Each rotor motor of a flying tracked robot sits just beyond the end of a 30 mm cross tube. This part joins them, and the track frame hangs on the same joint.

Datum: rotor axis, x outboard along the tube, y across, mm. The part lies in the tube's middle plane.
- The tube comes from inboard. Its end rim, 29 across with a 1 mm chamfer round its outer edge, stops at x −33 and is square to the tube.
- Two pairs of half clamps, 8 wide, grip the tube at x −43 and −83, with M3 screws at y ±22. One half must stay put while nuts tighten the other.
- Motor on one face, track bracket on the other: four M4 on a 30 circle at 45°, and an air hole of 12 in the middle.
- Two 3 mm dowels at y ±16 align the bracket and must stay in this part.
- Loads at the rotor axis, normal to the part: 85 N thrust, 630 N in a hard landing.
- 16 a year.

The landing sizes it. 630 N acts 43 mm from the first clamp screws, which gives 27 N m. There the part is two prongs, each 11.2 mm wide less a 3 mm hole. At 6 mm thick they offer 98 mm³, so 275 MPa with no help from the clamps. 7075-T6 yields at about 500; at 4 mm the stress would be 620.

The fork is 30.6 mm wide, 0.3 clear of the tube each side, and its root stops on the rim at x −33. That sets the motor's distance and squares the plate to the tube.

The clamp holes are tapped M3. The screws hold one half clamp on the plate, and nuts then draw the other on to the tube.

The outline is laser-cut from plate, with 16 mm corners round the motor. The threads and dowel holes need a tool: the dowel holes are reamed to 2.98 for a press fit, and kept free of anodising with the threads.

The part in build123d (millimetres):

```python
"""Motor plate. One face is z = 0; the tube's middle plane is z = 3."""

import math
from build123d import *

TRACK_X = 385  # middle plane of a track, and the rotor axes
M4_CLEAR = 4.5
TUBE_D = 30
TUBE_L = 700
SLEEVE_RIM_T = 2
PLATE_T, PLATE_HALF, PLATE_FORK = 6, 26.5, 89
CLAMP_AT = (43, 83)  # from the rotor axis, along the tube
CLAMP_SCREW = 22
FORK_PLAY = 0.3
DOWELS = [(0, -16), (0, 16)]
DOWEL_D = 3
DOWEL_TIGHT = DOWEL_D - 0.02
MOTOR_PCD = 30
MOTOR_VENT = 12
MOTOR_SCREWS = [(MOTOR_PCD / 2 * math.cos(math.radians(a)), MOTOR_PCD / 2 * math.sin(math.radians(a))) for a in (45, 135, 225, 315)]


def rounded(corners):
    """A polygon through (x, y, radius of that corner)."""
    face = Face(Wire.make_polygon([c[:2] for c in corners]))
    for x, y, radius in corners:
        if radius:
            face = face.fillet_2d(radius, [face.vertices().sort_by_distance((x, y, 0))[0]])
    return face if face.normal_at().Z > 0 else -face


def holes(points, d):
    with BuildSketch(mode=Mode.PRIVATE) as sketch:
        with Locations(*points):
            Circle(d / 2)
    return sketch.sketch


def plate(sketch, thickness):
    with BuildPart() as part:
        extrude(sketch, amount=thickness, dir=(0, 0, 1))
    return part.part


CLAMP_SCREWS = [(-x, k * CLAMP_SCREW) for x in CLAMP_AT for k in (-1, 1)]

tip, half = TUBE_L / 2 - TRACK_X, TUBE_D / 2 + FORK_PLAY
side = [(PLATE_HALF, PLATE_HALF, 16), (-PLATE_FORK, PLATE_HALF, 5), (-PLATE_FORK, half, 1), (tip + SLEEVE_RIM_T, half, 1.8)]
outline = rounded(side + [(x, -y, r) for x, y, r in side[::-1]])
with BuildSketch() as sketch:
    add(outline)
    Circle(MOTOR_VENT / 2, mode=Mode.SUBTRACT)
    add(holes(MOTOR_SCREWS, M4_CLEAR), mode=Mode.SUBTRACT)
    add(holes(DOWELS, DOWEL_TIGHT), mode=Mode.SUBTRACT)
    add(holes(CLAMP_SCREWS, 3), mode=Mode.SUBTRACT)  # tapped M3

result = plate(sketch.sketch, PLATE_T)
```
